Two of these go into each machine, 60,000 a year. The hub joins a soft rubber tyre to a motor shaft and throws light balls at up to 6,000 rpm.

Measured from the motor's face: the knurled 2 mm shaft ends at 17 mm and the tyre's mid-plane is at 11.5 mm. The tyre is 36 mm across and 12 mm wide with a 20.1 mm bore, and is glued on. A fixed guard surrounds the wheel at 20.5 mm radius and leaves 9.5 mm to each side of the mid-plane. On the motor's side the heads of two M3 screws, 5.6 mm across and 8.5 mm from the axis, stand 2.4 mm into that room, so 7.1 mm is free there.

The motor's peak torque is 11 mN m, and a ball pushes on the tyre with about 5 N. The wheel goes on from the shaft's free end, with the shaft supported from behind, and has to stay put without adhesive on the shaft. It must stop at the right depth by itself.

A press fit straight on the shaft needs no screw and keeps the wheel balanced. The bore is 1.95 mm on a 2 mm shaft, a lasting stretch of 0.05 / 1.95 = 2.6 %. Nylon bears that; ABS would tend to craze. So it is injection-moulded PA6.

The bore grips 7 mm of shaft and is closed at its outer end, just where the shaft ends. Pressing until it stops therefore puts the tyre on its mid-plane. A countersink leads the shaft in.

Round the 5.5 mm boss lies a drum, 20 mm across with a 1.5 mm wall, open toward the motor. The hollow keeps the wall even, so it doesn't sink and run out of true. A 24 mm flange on the outer face stops the tyre while it is glued, and still leaves 2 mm to the guard. The drum's free edge is chamfered so that the tyre slides on.

The model, in CadQuery:

```python
"""Wheel hub. A drum with a flange for the tyre; its bore ends where the motor's shaft does.

The origin is on the axis at the tyre's mid-plane, 11.5 mm from the motor's face; z points away from the motor.
"""

from math import radians, tan
import cadquery as cq

WALL, ROOT_R, LEAD_IN = 2, 0.5, 0.3
CORE_DRAFT = 0.6  # ribs, bosses and core pins
WHEEL_W = 12
HUB_D, HUB_WALL, HUB_FLANGE_D, HUB_BOSS_D, HUB_GRIP, HUB_PRESS = 20, 1.5, 24, 5.5, 7, 0.05
GUARD_X = 9.5
MOTOR_SHAFT_D = 2
MOTOR_SHAFT_L = 17


side, shaft_end = WHEEL_W / 2, MOTOR_SHAFT_L - GUARD_X - WALL
mouth = shaft_end - HUB_GRIP - 0.5
slope = tan(radians(CORE_DRAFT))
drum_r, core_r, boss_r = HUB_D / 2, HUB_D / 2 - HUB_WALL - 0.1, HUB_BOSS_D / 2
bore_r, sink_r = (MOTOR_SHAFT_D - HUB_PRESS) / 2, MOTOR_SHAFT_D / 2 + 0.5

hub = (
    cq.Workplane("XZ")
    .polyline([
        (0, side + HUB_WALL),
        (HUB_FLANGE_D / 2, side + HUB_WALL),
        (HUB_FLANGE_D / 2, side),
        (drum_r, side),
        (drum_r - WHEEL_W * slope, side - WHEEL_W),
        (core_r + WHEEL_W * slope, side - WHEEL_W),
        (core_r, side),
        (boss_r, side),
        (boss_r - (side - mouth) * slope, mouth),
        (sink_r, mouth),
        (bore_r, mouth + sink_r - bore_r),
        (bore_r, shaft_end),
        (0, shaft_end),
    ])
    .close()
    .revolve(360, (0, 0), (0, 1))
)
hub = (
    hub.edges("%CIRCLE")
    .filter(lambda edge: abs(edge.Center().z - side) < 0.01 and edge.radius() < HUB_D / 2 - 1)
    .fillet(ROOT_R)
)
hub = hub.faces("<Z").edges(cq.selectors.RadiusNthSelector(-1)).chamfer(LEAD_IN)

result = hub
```
